- This frame holds the face of a resistivity monitor on the front of an instrument box.
- Datum: middle of its back, which lies on a flat 10 mm plate with a 112 × 82 mm opening.
- Face: acrylic, 133 × 103 × 2 mm, corner radius 3.5, glued in. Behind it, display and keys take up ±47 mm across and ±28 mm in height.
- M3 screws come through the plate from behind at ±62, ±47 mm. Their tips end 3.4 mm in front of the plate.
- An emergency stop case overhangs one end, from 59 mm off the middle outward. Its back is 6 mm in front of the plate.
- Load: finger pressure on the keys.
- Indoors, wiped clean.
- 300 a year, two to a machine. The maker has no tooling for large mouldings.

Thickness decides this part. The stop case leaves 6 mm, and the frame uses all of it: a 2 mm recess for the face over a 4 mm ledge. The ledge takes threaded brass inserts 4 mm long, and the screws reach 3.4 mm into them without touching the face. The face then covers the inserts, so no fixing shows.

ABS is chosen because the face is glued in and ABS bonds well to acrylic, which polypropylene does not. Routing from 6 mm sheet needs no mould for 300 a year.

The recess is 133.4 × 103.4 mm, 0.2 mm larger than the face on each side. The opening of 116 × 86 mm clears display and keys and leaves a gluing ledge 8.7 mm wide all round.

The outside is 143 × 114 mm, which puts a rim of about 5 mm round the face. The front edge has a 1 mm chamfer.

The model, in CadQuery:

```python
"""Monitor bezel."""

import cadquery as cq


def grid(xs, ys):
    return [(x, y) for x in xs for y in ys]


def four(x, y):
    return grid((-x, x), (-y, y))


BEZEL = (143, 114, 6)
MONITOR_FACE = (133, 103, 2)
MONITOR_SCREWS = four(62, 47)
INSERT = (4, 4)


def pad(size, r, z0, z1):
    return (
        cq.Workplane("XY", origin=(0, 0, z0))
        .box(size[0], size[1], z1 - z0, centered=(True, True, False))
        .edges("|Z")
        .fillet(r)
    )


bezel = (
    pad(BEZEL, 5, 0, BEZEL[2])
    .faces(">Z")
    .edges()
    .chamfer(1)
    .cut(pad((MONITOR_FACE[0] + 0.4, MONITOR_FACE[1] + 0.4), 3.5, BEZEL[2] - MONITOR_FACE[2], BEZEL[2]))
    .cut(pad((116, 86), 6, 0, BEZEL[2]))
    .faces(">Z")
    .workplane(origin=(0, 0, 0))
    .pushPoints(MONITOR_SCREWS)
    .hole(INSERT[0])
)

result = bezel
```
